This piece presses solar module frames down onto their rail. Datums: the screw's axis and the frames' top plane.

- An M6 button-head screw, 10.5 mm across, pulls it down with 3.75 kN, at worst 5.4 kN. A 10 mm washer holds it up from below.
- Between modules, frames start 7.5 mm either side of the axis.
- At a row's end, a quarter turn away, one frame starts 6 mm out. Opposite, a support offers two toothed ribs on 11 mm centres, facing outwards, meshing 12.2 mm out; pitch 2.1 mm, depth 1 mm. They end 3.5 to 23.5 mm below the datum, by frame height.
- A 12 × 20 mm clip stands below; turn past it. On the thinnest frames its sides, 20 mm apart, flare out 24.7 mm down, 50 degrees from vertical, with a central rib 8 mm wide reaching 15 mm out.

Cover 8 to 13 mm of frame and bond through its anodising. Outdoors, black on top; 2,000,000 a year.

With only its two sides turned down, a flat 2 mm top would see about 940 MPa between modules, so I turn the front down too and press a pan, 35 × 36 mm, with a 6.5 mm rim. A dish seats the screw. S355 draws well when soft; case hardening then gives it strength for 5.4 kN and keeps the bonding points sharp. Zinc flake and black powder follow, with the screw seat and rim edge left free of powder.

One side runs down into a leg, which reaches the support at a row's end and hangs in the gap between modules. It is a channel 13 mm wide, open 9 mm inside to straddle the rib. A crease stiffens its top bend.

The toothed flanges pass the clip's corners by about 0.9 mm. The tip slopes at 50 degrees, parallel to the flare, and clears it by 0.5 mm on the thinnest frame. The price is that only one tooth a flange engages on the tallest, which needs a load test.

Four 0.4 mm points under the rim pierce the anodising.

The part in FreeCAD (millimetres):

```python
"""Head. The origin is on the screw's axis in the top face, 6.5 mm above the frames' top plane; Z points up and the leg is at -X."""

import FreeCAD as App
import Part
from FreeCAD import Vector
from math import radians, sin, tan

FLARE = 50
HEAD_T, HEAD_L, HEAD_W, RIM_H = 2, 35, 36, 6.5
EDGE_R, CORNER_R = 4, 4.5
DISH_D, DISH_H, DISH_SLOPE, DISH_ROOT_R, DISH_BROW_R = 14, 1.5, 30, 1, 6
HOLE_D = 6.4  # close M6 clearance to ISO 273
CREASE_END, CREASE_R, CREASE_FLANK, CREASE_SLOPE, CREASE_BLEND = 11.5, 1, 15, 45, 3
LEG_W, LEG_L, LEG_R = 13, 34, 3.6
NECK_H, NECK_R = 16, 12  # where the leg's rolled edges begin to run apart
THROAT_Y, THROAT_H, THROAT_R, SHOULDER_Y, SHOULDER_H = 7, 5.5, 3, 13, 4
CUTBACK_X, NOTCH = -12.7, 0.5  # the rim is cut back to clear the end support
SPUR_X, SPUR_L, SPUR_H = -8, 1.5, 0.3  # grips the frame between two modules
POINT_D, POINT_H, POINT_AT, POINT_INSET = 1, 0.4, 10, 1.4
FLANGE_LOW, FLANGE_HIGH, RELIEF = 4.2, 4.8, 0.3  # from the leg's back; kept low, to swing past the clip
FLANGE_START, FLANGE_FULL, FLANGE_PEAK, RELIEF_AT = 6, 7.5, 23, 26.5  # below the top face
TEETH, TOOTH_PITCH, TOOTH_H = 3, 2.1, 1
TOOTH_LEAD = 2.1  # the leg's tip slopes up to the teeth, to clear the clip's flare between the thinnest frames
BACK_X = -HEAD_L / 2
WEB_X, FLANGE_X, ROOT_X = BACK_X + HEAD_T, BACK_X + FLANGE_LOW, BACK_X + FLANGE_HIGH
TOOTH_X = ROOT_X + TOOTH_H
HEEL_X = TOOTH_X - TOOTH_LEAD * tan(radians(FLARE))
RIM_LINE = [(-HEAD_L, -SHOULDER_H), (CUTBACK_X - 2 * NOTCH, -SHOULDER_H), (CUTBACK_X, NOTCH - SHOULDER_H),
            (SPUR_X, -RIM_H - SPUR_H), (SPUR_X + SPUR_L, -RIM_H),
            (-NOTCH, -RIM_H), (0, NOTCH - RIM_H), (NOTCH, -RIM_H), (HEAD_L, -RIM_H)]
FLANGE_LINE = [(HEEL_X, -LEG_L),
               *[(ROOT_X if n % 2 else TOOTH_X, TOOTH_LEAD - LEG_L + n * TOOTH_PITCH / 2) for n in range(2 * TEETH)],
               (ROOT_X - RELIEF, -RELIEF_AT), (ROOT_X, -FLANGE_PEAK), (FLANGE_X, -NECK_H), (FLANGE_X, -FLANGE_FULL)]
NECK_LINE = [(LEG_W / 2, -NECK_H), (THROAT_Y, -THROAT_H), (SHOULDER_Y, -SHOULDER_H)]


def profile(points, radii):
    """A flat face through the points; radii gives the rounded corners by their index."""
    edges, ends = [], []
    for n, corner in enumerate(points):
        if n not in radii:
            ends.append((corner, corner))
            continue
        back = (points[n - 1] - corner).normalize()
        ahead = (points[(n + 1) % len(points)] - corner).normalize()
        half = back.getAngle(ahead) / 2
        reach = radii[n] / tan(half)
        middle = corner + (back + ahead).normalize() * (radii[n] / sin(half) - radii[n])
        ends.append((corner + back * reach, corner + ahead * reach))
        edges.append(Part.Arc(ends[n][0], middle, ends[n][1]).toShape())
    for n in range(len(points)):
        edges.append(Part.LineSegment(ends[n - 1][1], ends[n][0]).toShape())
    return Part.Face(Part.Wire(Part.sortEdges(edges)[0]))


def rounded_block(length, width, radius, low, high):
    """An upright block about the Z axis with rounded corners."""
    x, y = length / 2, width / 2
    corners = [Vector(-x, -y, low), Vector(x, -y, low), Vector(x, y, low), Vector(-x, y, low)]
    return profile(corners, {n: radius for n in range(4)}).extrude(Vector(0, 0, high - low))


def cross_prism(points, reach):
    """A side view, given as (x, z), that reaches equally far to both sides."""
    face = profile([Vector(x, -reach, z) for x, z in points], {})
    return face.extrude(Vector(0, 2 * reach, 0))


def bead_section(radius, flank, depth):
    """A vee with a round crest about the origin; it opens toward -y."""
    apex = radius / sin(radians(flank))
    half = (apex + depth) * tan(radians(flank))
    return profile([Vector(0, apex, 0), Vector(-half, -depth, 0), Vector(half, -depth, 0)], {0: radius})


def creased(body, inset):
    """Sinks the stiffening crease into the bend between the head's top and its leg."""
    section = bead_section(CREASE_R + inset, CREASE_FLANK, CREASE_END)
    bead = section.translated(Vector(0, -CREASE_R, -HEAD_L)).extrude(Vector(0, 0, 2 * HEAD_L))
    turn = App.Rotation(Vector(0, 1, 0), CREASE_SLOPE) * App.Rotation(Vector(0, 0, 1), -90)
    place = App.Placement(Vector(BACK_X, 0, -CREASE_END), turn)
    form = body.cut(bead.transformed(place.toMatrix()))
    # The crease's mouth, without the lines that run along its crest
    mouth = []
    for edge in form.Edges:
        box = edge.BoundBox
        if box.XMax < 0 and box.YMin > -5 and box.YMax < 5 and box.YLength > 0.01:
            mouth.append(edge)
    return form.makeFillet(CREASE_BLEND - inset, mouth)


def head_form(inset, depth=LEG_L):
    """All that lies within the untrimmed pan's outer face (inset 0) or inner face (inset HEAD_T)."""
    floor_r = DISH_D / 2 + inset * tan(radians(DISH_SLOPE / 2))
    root = Vector(floor_r, 0, -DISH_H - inset)
    brow = Vector(floor_r + DISH_H / tan(radians(DISH_SLOPE)), 0, -inset)
    form = rounded_block(HEAD_L - 2 * inset, HEAD_W - 2 * inset, CORNER_R - inset, -depth, -inset)
    form = form.makeFillet(EDGE_R - inset, [e for e in form.Edges if e.CenterOfMass.z > -inset - 0.01])
    # Dish for the screw's head
    dish = profile([Vector(0, 0, root.z), root, brow,
                    Vector(HEAD_L, 0, -inset), Vector(HEAD_L, 0, DISH_H), Vector(0, 0, DISH_H)],
                   {1: DISH_ROOT_R + inset, 2: DISH_BROW_R - inset})
    form = form.cut(dish.revolve(Vector(0, 0, 0), Vector(0, 0, 1), 360))
    return creased(form, inset)


def leg_form(depth=LEG_L):
    """All that lies within the leg's outer face: its rolled edges run apart at the neck."""
    neck_top = NECK_R - NECK_H
    side = [(LEG_W / 2, -depth), (LEG_W / 2, neck_top), (HEAD_W, neck_top), (HEAD_W, 0)]
    points = side + [(-y, z) for y, z in reversed(side)]
    face = profile([Vector(BACK_X, y, z) for y, z in points], {1: NECK_R, 6: NECK_R})
    form = face.extrude(Vector(HEAD_L, 0, 0))
    back = [e for e in form.Edges if abs(e.CenterOfMass.x - BACK_X) < 0.01]
    return form.makeFillet(LEG_R, [e for e in back if 0.01 - depth < e.CenterOfMass.z < neck_top + 0.01])


def leg_channel(depth=LEG_L):
    """The room between the leg's flanges."""
    return rounded_block(-2 * WEB_X, LEG_W - 2 * HEAD_T, LEG_R - HEAD_T, -depth, 0)


def head_outline():
    """All that lies within the cut edges: the leg with its neck, and the pan down to its rim."""
    side = [(LEG_W / 2, -LEG_L), *NECK_LINE]
    points = side + [(0, 0)] + [(-y, z) for y, z in reversed(side)]
    leg = profile([Vector(0, y, z) for y, z in points], {2: THROAT_R, 6: THROAT_R})
    leg = leg.extrude(Vector(BACK_X, 0, 0)).common(leg_form())
    pan = cross_prism([*RIM_LINE, (HEAD_L, HEAD_T), (-HEAD_L, HEAD_T)], HEAD_W)
    # Bonding points
    spots = (POINT_AT, HEAD_W / 2 - POINT_INSET), (HEAD_L / 2 - POINT_INSET, POINT_AT)
    cones = [Part.makeCone(0, POINT_D / 2, POINT_H, Vector(x, side * y, -RIM_H - POINT_H))
             for x, y in spots for side in (1, -1)]
    return leg.multiFuse([pan, *cones])


# The leg's two flanges, whose teeth bite the end support at the end of a row
flanges = cross_prism([(WEB_X, -LEG_L), *FLANGE_LINE, (WEB_X, -FLANGE_START)], SHOULDER_Y)
flanges = flanges.cut(leg_channel())

head = head_form(0).cut(head_form(HEAD_T))
head = head.fuse(flanges).common(head_outline())
head = head.cut(Part.makeCylinder(HOLE_D / 2, LEG_L, Vector(0, 0, -LEG_L)))

result = head.removeSplitter()
Part.show(result)
```
